The camera head on our robot's mast is a hood with a floor. You design the floor, which carries everything. Datum: the mast's axis at the floor's upper face.

- Mast: tube 25 × 2, ending 32 mm up, with an M6 cross bolt at 20 mm. Leads come up inside it.
- Hood: its lower edge is an ellipse 133 long and 78 wide, centred 41.5 mm ahead, wall 2.5. Two screw bosses at 38 mm ahead, 33 mm either side.
- Camera: lens tube 28.4 in diameter and 36 long ahead of a flange with screws 36 apart. It looks downward, tilted 28° forward from the mast's line, and sees 23° to each side of its axis through a 34 × 2 glass.
- Compass: ears 8 mm wide, holes 30 apart. It must not turn when serviced.

Expect rain and a 50 N knock. The aim must survive assembly. 30 a year.

Slanted bore, mast socket and posts in one piece would need a costly mould. At 30 a year I sinter it in PA12 and paint it.

The floor is 3.5 mm thick and follows the hood's edge. A 4 mm rim stands inside the hood, for a bead of silicone.

The mast's socket has a 25.5 mm bore. It reaches 22 mm below the floor's upper face and 32 above it, so the tube is bonded over 54 mm. The cross bolt holds the aim while the epoxy sets. A 21 mm hole above lets the leads through.

The camera's barrel is 44 mm in diameter with a 29 mm bore. Its glass is centred 60 mm ahead and 13 mm up, which keeps the barrel clear of the socket. The glass sits back from the underside, out of most rain, and the opening below it flares by 15°. The lens ends 4 mm behind the glass's outer face, so its 23° view passes clear of the edge.

Two posts, 88 mm ahead, lift the compass by 30 mm. A shallow recess on each locates its ear.

The part in CadQuery (millimetres):

```python
"""Camera floor. Closes the hood from below, with a neck that is bonded on the mast, a slanted, flared barrel for the camera and its window, and two posts for the compass."""

import math
import cadquery as cq

CLEAR = {3: 3.4, 4: 4.5, 5: 5.5, 6: 6.6, 8: 9, 10: 11}  # ISO 273 medium clearance holes
MAST_D = 25
MAST_WALL = 2
MAST_IN_HEAD = 32
PIVOT_HOLE = 6.3
HEAD_ROWS = [(0, -25, 108, 39), (20, -26, 119, 43), (50, -27, 120, 45), (88, -25, 112, 44), (126, -16, 96, 37), (154, 1, 76, 26), (167, 16, 58, 15), (172, 28, 45, 6)]
HEAD_WALL, HEAD_FLOOR_T, SOCKET_D, HEAD_BOLT_Z = 2.5, 3.5, 31, 20
NECK_D, NECK_H, HEAD_RIM = 33, 22, 4  # the green collar on the mast, and the rim that stands up inside the hood
HEAD_SCREWS = [(-33, 38), (33, 38)]
CAMERA_AT, CAMERA_TILT, CAMERA_BARREL, CAMERA_BORE, CAMERA_SEAT, CAMERA_FLARE = (0, 60, 13), 28, 44, 29, 40, 15
WINDOW_D, WINDOW_T = 34, 2
COMPASS_AT = (0, 88, 30)
COMPASS_SPAN = 30
COMPASS_POST = 8
COMPASS_NEST, COMPASS_NEST_H, COMPASS_PLAY = 12, 2, 0.4  # on each post, a recess that locates an ear


def turned(corners, plane="XZ"):
    """A turned piece from its (radius, height) corners, revolved about the plane's y axis."""
    return cq.Workplane(plane).polyline(corners).close().revolve(360, (0, 0), (0, 1))


def circles(d, centres, plane="XY"):
    return cq.Workplane(plane).pushPoints(centres).circle(d / 2)


def head_section(row, wall=0):
    z, back, front, half = row
    return cq.Workplane("XY", origin=(0, (back + front) / 2, z)).ellipse(half - wall, (front - back) / 2 - wall)


CAMERA = cq.Plane(cq.Location(CAMERA_AT, (CAMERA_TILT, 0, 0)))  # on the window's outer face; the lens looks along its -z, down and forward
CAMERA_SECTION = cq.Plane(cq.Location(CAMERA_AT, (CAMERA_TILT + 90, 0, 0)))  # its y axis is the lens axis
CAMERA_SCREWS = [(s * 18, 0) for s in (-1, 1)]
COMPASS, COMPASS_SCREWS = cq.Plane(origin=COMPASS_AT), [(s * COMPASS_SPAN / 2, 0) for s in (-1, 1)]

seat, mouth = WINDOW_D / 2 + 0.2, WINDOW_D / 2 + CAMERA_SEAT * math.tan(math.radians(CAMERA_FLARE))
barrel = [(0, -CAMERA_SEAT), (mouth + HEAD_WALL, -CAMERA_SEAT), (CAMERA_BARREL / 2, -8), (CAMERA_BARREL / 2, CAMERA_SEAT), (0, CAMERA_SEAT)]
view = [(0, -CAMERA_SEAT), (mouth, -CAMERA_SEAT), (seat, 0), (seat, WINDOW_T), (CAMERA_BORE / 2, WINDOW_T), (CAMERA_BORE / 2, CAMERA_SEAT), (0, CAMERA_SEAT)]
neck = [(0, -NECK_H), (NECK_D / 2 - 1.5, -NECK_H), (NECK_D / 2, 1.5 - NECK_H), (NECK_D / 2, -HEAD_FLOOR_T - 5), (NECK_D / 2 + 4, -HEAD_FLOOR_T), (0, -HEAD_FLOOR_T)]

# the rim, on which the hood is bedded in silicone
rim = (
    head_section(HEAD_ROWS[0], HEAD_WALL + 0.3).extrude(HEAD_RIM)
    .cut(head_section(HEAD_ROWS[0], HEAD_WALL + 1.8).extrude(HEAD_RIM))
    .cut(circles(12, HEAD_SCREWS).extrude(HEAD_RIM))
)

below = cq.Workplane("XY").rect(400, 400).extrude(-100)
floor = (
    turned(barrel, CAMERA_SECTION)
    .cut(below)
    .union(head_section(HEAD_ROWS[0]).extrude(-HEAD_FLOOR_T))
    .union(rim)
    .union(cq.Workplane("XY").circle(SOCKET_D / 2).extrude(MAST_IN_HEAD + 3))
    .union(turned(neck))
    .union(circles(COMPASS_POST, COMPASS_SCREWS, COMPASS).extrude(-COMPASS_AT[2]))
    .union(circles(COMPASS_NEST, COMPASS_SCREWS, COMPASS).extrude(COMPASS_NEST_H, both=True))
)

ears = COMPASS_POST + COMPASS_PLAY
floor = (
    floor
    .cut(cq.Workplane(COMPASS).slot2D(COMPASS_SPAN + ears, ears).extrude(COMPASS_NEST_H, taper=-10))
    .cut(circles(2.3, COMPASS_SCREWS, COMPASS).extrude(-10))
    .cut(turned(view, CAMERA_SECTION))
    .cut(cq.Workplane(CAMERA).workplane(offset=CAMERA_SEAT).pushPoints(CAMERA_SCREWS).circle(2.3 / 2).extrude(-10))
    .cut(cq.Workplane("XY", origin=(0, 0, MAST_IN_HEAD)).circle(MAST_D / 2 + 0.25).extrude(-(MAST_IN_HEAD + NECK_H)))
    .cut(cq.Workplane("XY").circle(MAST_D / 2 - MAST_WALL).extrude(2 * MAST_IN_HEAD))
    .cut(circles(PIVOT_HOLE, [(0, HEAD_BOLT_Z)], "YZ").extrude(SOCKET_D, both=True))
    .cut(circles(CLEAR[3], HEAD_SCREWS).extrude(-HEAD_FLOOR_T))
)

result = floor
```
